- Carries the 24 V coil of a motor brake: 1450 turns of 0.19 mm copper wire, wound on it before it goes into the magnet body.
- The body has a ring groove, 25 mm inside, 38 mm outside and 19 mm deep, open at the front. Resin is poured over the coil afterwards.
- Datum: the body's front face and its axis. A small two-way socket must be held with its middle 2.15 mm in front of that face and its underside 18.6 mm above the axis. Its two legs stand 2.6 mm to either side of the middle, and the coil's ends are soldered to them.
- A moving plate in front has a notch there, 7 mm wide and open from 17.0 mm above the axis. Nothing may touch it.
- Coil at 120 °C.
- 20,000 a year.

The groove is tight, so walls must be thin and still hold 1450 turns. Flame-retardant PBT with 30 percent glass fills 0.9 mm walls and bears 120 °C.

The bobbin is 18 mm long, so its front lies 1 mm below the body's face and leaves room for resin. The cheeks are 37.6 mm across, and the drum is 27.4 mm. Wound to 37 mm, the room is 4.8 x 15.7 = 75 mm² for 41 mm² of copper. The cheeks thicken from 0.9 mm at the rim to 1.15 mm at the drum.

An arm, 4.2 mm wide and 1.2 mm thick, reaches 3.7 mm forward from the front cheek. Its top is 18.6 mm above the axis, where the socket sits, and it clears the notch's floor by 0.4 mm. Beside it two 1 mm notches let the wire ends through the cheek, in line with the legs. The mould's two halves open across the axis, with slides for the ends, arm and bore.

The part in CadQuery (millimetres):

```python
"""Bobbin. Its front is at z = 0, 1 mm behind the body's front face; z runs along the axis to the rear, and y points up to the socket."""

import cadquery as cq

POLE_D = 25
COIL_ROOM_D = 38
BOBBIN_L = 18
BOBBIN_T = 0.9
ARM_Y = 18
ARM_W = 4.2
ARM_T = 1.2
ARM_L = 3.7
BRAKE_TAIL_X = 2.6

CHEEK_R, DRUM_R, WINDING_FROM = COIL_ROOM_D / 2 - 0.2, POLE_D / 2 + 0.3 + BOBBIN_T, BOBBIN_T + 0.25
BOBBIN = [(POLE_D / 2 + 0.1, 0), (CHEEK_R, 0), (CHEEK_R, BOBBIN_T), (DRUM_R, WINDING_FROM), (DRUM_R, BOBBIN_L - WINDING_FROM),
          (CHEEK_R, BOBBIN_L - BOBBIN_T), (CHEEK_R, BOBBIN_L), (POLE_D / 2 + 0.3, BOBBIN_L)]
BRAKE_TAILS = [(side * BRAKE_TAIL_X, ARM_Y) for side in (-1, 1)]


def make_bobbin():
    bobbin = cq.Workplane("XZ").polyline(BOBBIN).close().revolve(360, (0, 0, 0), (0, 1, 0))
    notches = (  # notches for the coil's two ends
        cq.Workplane("XY")
        .pushPoints([(x, y - 0.5) for x, y in BRAKE_TAILS])
        .box(2 * BRAKE_TAIL_X - ARM_W, 2, WINDING_FROM, centered=(True, False, False))
    )
    arm = cq.Workplane("XY", origin=(0, ARM_Y, 0)).rect(ARM_W, ARM_T).extrude(-ARM_L, taper=0.6)
    return bobbin.cut(notches).union(arm)


result = make_bobbin()
```
